Needed: the underside of a toy drone's rear arm, 200,000 a year. Datum: hinge axis x = y = 0, z = 0 at the arm's top, x along the arm.

- The arm shell above ends at z −7.5 near the hinge, −11 from x 29.5 and −13.3 from x 65.4. Its screw bosses are at (59.4, 2.9), (59.4, −8.9) and (14, −4.5), the last ending at z −6.1. They take 1.4 mm tapping screws with heads 2.7 x 1.15 mm.
- Hinge: a 5.15 mm hole in the body below, whose face is at z −8.65. The arm folds by 117°. A sprung nub on the body stands beside the root, this piece's edge included, and reaches to 4.6 mm from the axis. It holds the arm open and folded, where it lies at 207.5° and 90.5° from x, anticlockwise from above.
- Rotor shaft 1.5 mm at (70, −3), ending at z −12.5, in a 4 x 2 mm bush with a 5 x 0.5 mm flange; the flange's upper face is at z −10.
- Motor can 8 x 16 mm, axis y −3, z −6.4, x 45 to 61. It must not turn or rattle, and needs air.
- The aircraft stands on this piece, with the table at z −18.5. All 126 g may land here first, 70 mm from the hinge.

Closing the arm, standing on the table and turning in the body are three jobs that one ABS moulding can do.

The skin is 1 mm thick and follows the arm's steps. At the hinge a 5 mm pivot stands 1.6 mm down, cored from above so that its wall is 1.2 mm and doesn't sink. A landing on the foot pries at this pivot, so two ribs tie it to the nearest screw and butt against the arm's root wall. Two notches in the root's edge, one for each end of the fold, take the body's nub.

The foot is a cone straight under the rotor shaft, 4.7 mm across at the table. It is hollow, with a 1 mm sole, and the shaft's end has room inside. Above it a boss holds the bush in six crush ribs.

Two saddles, one at each end of the can, are curved to a diameter 0.08 mm under the can's, so driving the screws clamps the motor. Two slots between them let air in. Small lugs centre the cover in the pod and the beam.

The part in CadQuery (millimetres):

```python
"""Rear cover right."""

import math
import cadquery as cq

DRAFT = 1.0
WALL_DRAFT = 0.7  # tall polished walls
SCREW_HOLE = 1.6
HEAD_HOLE = 3.3
BOSS_D = 3.4
WELL_D = 5.4
STANCE = 2  # legs and feet reach this far below the level from which the body is measured, so that the camera clears the table as it tilts
HINGE_Z, HEADING, FOLD, LENGTH, OFFSET, DROP, RAMP = 16.5, 27.5, 117, 70, -3, 1, (24, 29.5)
BEAM_HALF, ROOT_R, ARM_WALL, COVER = 5.3, 5.4, 0.95, 1
ROOT_FLANKS = (58, 143, 228)  # the ways in which the root's flanks face
ROOT_Z = -8.5
BEAM_Z = -12
POD_Z = -14.3
POD_D = 18.4
POD_SKIRT_D = 19
POD_SKIRT_SHIFT = 0.7
POD_ROOM_D = 16.45
VENT_FROM = 12
VENT_PITCH = 5.1
VENT_LONG = 3.9
VENT_WIDE = 1.3
EAR_BACK, EAR_OUT, ROOT_SCREW = 10.6, 5.9, (14, -1.5)
PIVOT_D = 5
PIVOT_H = 1.6
NUB_R = 0.3
NUB_FLANK = 50
NUB_REACH = 0.8
NOTCH_LEAD = 2.1  # degrees by which each notch lies past the nub, which stays on its flank and presses the arm against the stop
REAR_FOOT_D, REAR_FOOT_DRAFT = 6.6, 12
MOTOR_D = 8
MOTOR_L = 16
MOTOR_BACK = 9
MOTOR_Z = -6.4
MOTOR_GRIP, SADDLE, SADDLE_Z = 0.08, 1, -8.5  # the cover's screws close the saddles of arm and cover this much on both ends of the can
SHAFT_D = 1.5
CRUSH, CRUSH_RIB_D = 0.1, 0.5
BUSH_D, BUSH_H, BUSH_FLANGE, BUSH_BOSS_D = 4, 2, 0.5, 6.2
LOWER_BUSH_Z = -10


def tan(degrees):
    return math.tan(math.radians(degrees))


def polar(r, degrees):
    return r * math.cos(math.radians(degrees)), r * math.sin(math.radians(degrees))


def slab(centres, long, wide, h0, h1, draft=DRAFT):
    """Rectangles drawn out from h0 to h1, narrowing by their draft."""
    return cq.Workplane(origin=(0, 0, h0)).pushPoints(centres).rect(long, wide).extrude(h1 - h0, taper=draft)


def peg(u, v, d, h0, h1, draft=DRAFT):
    """A round boss or hole, d across at h0 and narrowing toward h1 by its draft."""
    high = abs(h1 - h0)
    return cq.Workplane(obj=cq.Solid.makeCone(d / 2, d / 2 - high * tan(draft), high, cq.Vector(u, v, h0), cq.Vector(0, 0, h1 - h0)))


def bore(centres, d, h0, h1):
    return cq.Workplane(origin=(0, 0, h0)).pushPoints(centres).circle(d / 2).extrude(h1 - h0)


def flank_meets(facing, y):
    """Where a flank of the root meets a side of the beam."""
    c, s = polar(1, facing)
    return (ROOT_R - y * s) / c, y


x, y = LENGTH, OFFSET
floor, ground, seat = BEAM_Z + COVER, -HINGE_Z - STANCE, LOWER_BUSH_Z - BUSH_FLANGE
ears = [(x - EAR_BACK, y + side * EAR_OUT) for side in (1, -1)]
root_screw = (ROOT_SCREW[0], y + ROOT_SCREW[1])
# The ways in which the detent's notches face, open and folded
notches = (180 + HEADING + NOTCH_LEAD, 180 + HEADING - FOLD - NOTCH_LEAD)

# The beam with its cranked root, which is round about the hinge
inner = flank_meets(ROOT_FLANKS[0], y + BEAM_HALF)
outer = flank_meets(ROOT_FLANKS[-1], y - BEAM_HALF)
plan = (
    cq.Workplane(origin=(0, 0, POD_Z))
    .moveTo(x - 4, y - BEAM_HALF)
    .lineTo(x - 4, y + BEAM_HALF)
    .lineTo(*inner)
    .lineTo(*polar(ROOT_R, ROOT_FLANKS[0]))
    .threePointArc(polar(ROOT_R, ROOT_FLANKS[1]), polar(ROOT_R, ROOT_FLANKS[2]))
    .lineTo(*outer)
    .close()
    .extrude(-POD_Z)
    .edges(cq.selectors.NearestToPointSelector((*inner, POD_Z / 2)))
    .fillet(6)
    .edges(cq.selectors.NearestToPointSelector((*outer, POD_Z / 2)))
    .fillet(12)
    .union(bore([(x, y)], POD_D, POD_Z, 0))
    .union(bore([(x + POD_SKIRT_SHIFT, y)], POD_SKIRT_D, POD_Z, 0))
    .union(bore(ears, BOSS_D + 0.1, POD_Z, 0))
)
underside = [(-30, ROOT_Z), (RAMP[0], ROOT_Z), (RAMP[1], BEAM_Z), (x - 8.3, BEAM_Z), (x - 4.6, POD_Z), (x + 40, POD_Z)]
sheet = (
    cq.Workplane("XZ")
    .polyline(underside + [(u, h + COVER) for u, h in reversed(underside)])
    .close()
    .extrude(60, both=True)
)
cover = plan.intersect(sheet)

# The detent's notches, seen from the hinge
tip, tip_r = ROOT_R - NUB_REACH + NUB_R, NUB_R + 0.11
du, dv = polar(tip_r, 180 - NUB_FLANK)
run, rise = polar(2, 90 - NUB_FLANK)
notch = (
    cq.Workplane(origin=(0, 0, POD_Z))
    .moveTo(tip + du + run, dv + rise)
    .lineTo(tip + du, dv)
    .threePointArc((tip - tip_r, 0), (tip + du, -dv))
    .lineTo(tip + du + run, -dv - rise)
    .close()
    .extrude(-POD_Z)
)
for facing in notches:
    cover = cover.cut(notch.rotate((0, 0, 0), (0, 0, 1), facing))

# Two ribs brace the pivot against the screw, and butt on the arm's root wall in a landing
reach = math.hypot(*root_screw)
top = (
    cq.Workplane("XZ")
    .polyline([(-9, ROOT_Z + 3.6), (3, ROOT_Z + 3.6), (reach - 3.5, ROOT_Z + 2.3), (30, ROOT_Z + 2.3), (30, -80), (-9, -80)])
    .close()
    .extrude(60, both=True)
)
within = peg(0, 0, 2 * (ROOT_R - ARM_WALL) - 0.25, ROOT_Z + 0.5, 0, WALL_DRAFT).union(
    cq.Workplane(origin=(0, -3, ROOT_Z)).box(30, 6, -ROOT_Z, centered=False)
)
root_ribs = (
    slab([((reach - ROOT_R) / 2, side * (1.4 + 2.45) / 2) for side in (1, -1)], reach + ROOT_R, 2.45 - 1.4, ROOT_Z + 0.5, 0, draft=0.5)
    .intersect(top)
    .intersect(within)
    .rotate((0, 0, 0), (0, 0, 1), math.degrees(math.atan2(root_screw[1], root_screw[0])))
    # room for the posts inside the arm shell that back its notches
    .cut(bore([polar(ROOT_R - 1.2, a) for a in notches], 2.2, -DROP - 0.6, ROOT_Z))
)

# hinge pivot, screw well, bush boss, saddles that clamp the motor, and lugs that centre the cover in beam and pod
pivot = bore([(0, 0)], PIVOT_D, ROOT_Z + 0.5, ROOT_Z - PIVOT_H).faces("<Z").edges().chamfer(0.3)
inside = BEAM_HALF - ARM_WALL - 0.1
front, back = x - MOTOR_BACK, x - MOTOR_BACK - MOTOR_L
can = cq.Workplane("YZ").center(y, MOTOR_Z).circle((MOTOR_D - MOTOR_GRIP) / 2).extrude(x)
saddles = slab(
    [(front - 0.05 - SADDLE / 2, y), (back - 0.15 + SADDLE / 2, y)], SADDLE, 2 * inside, floor - 0.3, SADDLE_Z, draft=0.5
).cut(can)
beam_lugs = slab([(36, y + side * (inside - 0.5)) for side in (1, -1)], 4, 1, floor - 0.3, floor + 1.2)
pod_lugs = (
    peg(x, y, POD_ROOM_D - 0.06, POD_Z + 0.5, POD_Z + 2.2)
    .cut(peg(x, y, POD_ROOM_D - 2.1, POD_Z + 0.5, POD_Z + 2.2, -DRAFT))
    .intersect(slab([(x - 3.2, y), (x + 3.6, y)], 2, 2 * POD_D, POD_Z + 0.5, POD_Z + 2.2))
)
cover = (
    cover.union(pivot)
    .union(peg(*root_screw, WELL_D - 0.2, ROOT_Z + 0.5, ROOT_Z + 2.4))
    .union(peg(x, y, BUSH_BOSS_D, POD_Z + 0.5, seat))
    .union(root_ribs)
    .union(saddles)
    .union(beam_lugs)
    .union(pod_lugs)
    .union(peg(x, y, REAR_FOOT_D, POD_Z + 0.3, ground, REAR_FOOT_DRAFT))
    .cut(peg(x, y, SHAFT_D + 1.5, seat, ground + COVER))
)

# A bore with a lead-in and six ribs that the bush crushes; its flange stops on the mouth
bush_floor = LOWER_BUSH_Z - BUSH_H - 0.1
crush_ribs = [polar((BUSH_D - CRUSH + CRUSH_RIB_D) / 2, 30 + 60 * k) for k in range(6)]
bush_seat = bore([(x, y)], BUSH_D + 0.02, seat, bush_floor).cut(
    bore([(x + u, y + v) for u, v in crush_ribs], CRUSH_RIB_D, seat, bush_floor)
)
cover = cover.cut(bush_seat).cut(peg(x, y, BUSH_D + 0.4, seat, seat - 0.3, 45))

# air for the motor
vents = (
    cq.Workplane(origin=(x - VENT_FROM - VENT_PITCH, y, floor))
    .rarray(VENT_PITCH, 1, 2, 1)
    .rect(VENT_LONG, VENT_WIDE)
    .extrude(-COVER)
    .edges("|Z")
    .fillet(0.4)
)

result = (
    cover.cut(bore([(0, 0)], PIVOT_D - 2.4, ROOT_Z + 2, ROOT_Z - PIVOT_H + 1))
    .cut(bore([root_screw], HEAD_HOLE, ROOT_Z, ROOT_Z + 1.25))
    .cut(bore([*ears, root_screw], SCREW_HOLE, POD_Z, 0))
    .cut(vents)
)
```
